Eleven identical contacts in each motor, 660,000 a year, stand in 1.0 mm holes through plastic socket floors 2.0 or 2.5 mm thick, and must stay put when a cable is plugged in and pulled. Above the floor's upper face, the datum, a cable contact made for 1.1 mm pins comes down inside a rim 5 mm high, which the contact mustn't overtop; below it, some enter a connector for 0.9 mm pins whose mouth is 3.5 mm down and 4.1 deep, and others take a soldered wire. Some carry 1.6 A all the time and 5.8 A at peaks, others only 5 V and data signals.

A stepped round pin in these numbers is a job for cold heading: brass wire, no chips, a few strokes. C260 is ductile enough to upset a collar and conducts well. The thinnest part, 0.9 mm, carries 2.5 A/mm² steadily and 9 at peaks.

The collar, 1.5 mm across and 0.5 high, stops on the floor and takes the plug's push. Against the pull, the shank has a knurl 2 mm long, as long as the thinner floor. It starts at 1.01 mm and its crests rise 0.06, which bites into the plastic without splitting it.

The upper end is 1.1 mm across and 4.4 high, so it stays 0.6 below the rim. The tail is 0.9 mm, passes the hole freely and reaches 7 mm down: 3.5 into the connector, without touching its bottom. Both ends have a 0.2 mm point to find their way. Gold plating keeps the signal contacts good at low current.

The part in FreeCAD (millimetres):

```python
"""Contact pin. Its collar rests on the socket's floor at z = 0; the tail plugs into a receptacle, or takes a soldered wire."""

import FreeCAD as App
import Part
from FreeCAD import Vector

PIN_D, PIN_OUT, PIN_POINT, PIN_COLLAR_D, PIN_COLLAR_H = 1.1, 4.4, 0.2, 1.5, 0.5
PIN_HOLE, PIN_TAIL_D, PIN_TAIL = 1, 0.9, 7  # the tail passes the hole freely
PIN_SHANK_D, PIN_KNURL = PIN_HOLE + 0.01, 2  # before knurling; the crests rise 0.06, and bite without splitting the socket


def half_section(points):
    """A section to revolve about Z, from (radius, z) points."""
    vectors = [Vector(r, 0, z) for r, z in points]
    return Part.Face(Part.makePolygon(vectors + vectors[:1]))


PIN_PROFILE = [(0, -PIN_TAIL), (PIN_TAIL_D / 2 - PIN_POINT, -PIN_TAIL), (PIN_TAIL_D / 2, PIN_POINT - PIN_TAIL), (PIN_TAIL_D / 2, -PIN_KNURL - PIN_POINT),
               (PIN_SHANK_D / 2, -PIN_KNURL), (PIN_SHANK_D / 2, 0), (PIN_COLLAR_D / 2, 0), (PIN_COLLAR_D / 2, PIN_COLLAR_H), (PIN_D / 2, PIN_COLLAR_H),
               (PIN_D / 2, PIN_OUT - 2 * PIN_POINT), (PIN_D / 2 - PIN_POINT, PIN_OUT), (0, PIN_OUT)]

pin = half_section(PIN_PROFILE).revolve(Vector(0, 0, 0), Vector(0, 0, 1), 360)

result = pin
Part.show(result)
```
